- In a robot joint, a thin gear cup drives the output hub. This ring sits inside the cup and takes the pull of the screws that clamp cup, spacer plate and hub together.
- Datum: the joint's centre, z toward the output.
- Cup bottom: z = 32.5 to 41, bore 32, boss 64 across. The plate follows to z = 46, then the hub; both are bored 32. All three must run true to each other.
- Eight M10 screws come from the hub on a 50 mm circle, tips at z = 22, at about 30 kN each. Four 5 mm spring pins lie on the same circle, midway between screws, and end at z = 25.5.
- A cable tube, 25 outside and 21 inside, arrives from behind, ends at z = 46 and turns with the output. Cables leave it past a soft grommet 3 thick, for a 24 mm seat.
- Room: 90 across, nothing behind z = 18. Grease all round.
- Peak torque 570 N m; needed: 400 a year.

Eight separate nuts could not be held inside the cup, so one threaded ring replaces them, and the same piece can centre the stack. It is turned from C45 bar in two set-ups, then drilled and tapped in a jig.

The flange is 70 mm across and 11 thick. With chamfers off, about 10 mm of thread works: 30,000 / (π × 10 × 10 × 0.75) = 127 MPa in shear. That is acceptable in C45 and would leave little margin in aluminium.

A neck of 31.98 runs through cup and plate and 4 mm into the hub, so a single diameter aligns all three. The pin holes are 5.0, so the spring pins grip here.

From behind, a 25.04 bore takes the tube with room for adhesive, up to a stop at z = 46. In front, a 24 mm recess holds the grommet, which keeps the cables off the steel edge.

The part in CadQuery (millimetres):

```python
"""Large cup ring."""

import cadquery as cq

# skin
front = 52  # where the band begins
band = 46
# coupling of a spigot in a socket
socket_depth = 16
# crossed roller bearing
roller_w = 13
hub_web = 13
plate_t = 5
# strain wave cup set
boss_t = 8.5
boss_bore = 32
boss_pcd = 50
gear_m = 6
hub_m = 10
torque_pin = 5
# motor shaft and cable tube
tube = 25
tube_bore = 21

LEAD_IN, BREAK = 0.5, 0.3  # chamfers
PILOT_PLAY = 0.02
GLUE_GAP = 0.04
HUB_SCREWS = 8
TORQUE_PINS = 4
RING_FLANGE = 3
GROMMET_T = 3

grommet_seat = tube_bore + 3
# levels along the axis, from the output back
z_out = front + band
z_floor = z_out - socket_depth
z_web = z_floor - hub_web
z_ring = z_web - 1
z_roller_front = z_ring - gear_m - RING_FLANGE
z_roller = z_roller_front - roller_w
z_cup = z_roller - plate_t


def outline(*corners):
    """A half section as (radius, z), from corners (diameter, z) or (diameter, z, chamfer)."""
    points = [cq.Vector(c[0] / 2, c[1]) for c in corners]
    out = []
    for k, (point, corner) in enumerate(zip(points, corners)):
        neighbours = (points[k - 1], points[(k + 1) % len(points)])
        out += [point + (n - point).normalized() * corner[2] for n in neighbours] if len(corner) > 2 else [point]
    return [(round(p.x, 4), round(p.y, 4)) for p in out]


def cup_ring_levels():
    """Its tip in the hub, the tube's stop, its face on the cup, its back."""
    face = z_cup - boss_t
    return z_roller + 4, z_roller, face, face - hub_m - 1


def cup_ring_outline():
    (tip, stop, face, back), pilot, rim = cup_ring_levels(), boss_bore - PILOT_PLAY, boss_pcd + 2 * hub_m
    return outline((grommet_seat, tip, BREAK), (pilot, tip, LEAD_IN), (pilot, face), (rim, face, LEAD_IN), (rim, back, LEAD_IN),
                   (tube + GLUE_GAP, back, BREAK), (tube + GLUE_GAP, stop), (tube_bore, stop), (tube_bore, tip - GROMMET_T, BREAK), (grommet_seat, tip - GROMMET_T))


_, _, face, back = cup_ring_levels()
nut = (
    cq.Workplane("XZ")
    .polyline(cup_ring_outline())
    .close()
    .revolve(360, (0, 0, 0), (0, 1, 0))
    .copyWorkplane(cq.Workplane("XY", origin=(0, 0, face)))
    .polarArray(boss_pcd / 2, 0, 360, HUB_SCREWS)
    .hole(hub_m, face - back)
    # For the spring pins between the hub's screws. They sit in the cup ring, and give to the eased holes of cup, plate and hub, so that the pilot alone centres these.
    .polarArray(boss_pcd / 2, 180 / HUB_SCREWS, 360, TORQUE_PINS)
    .cskHole(torque_pin, torque_pin + 2 * BREAK, 90, face - back)
)

result = nut
```
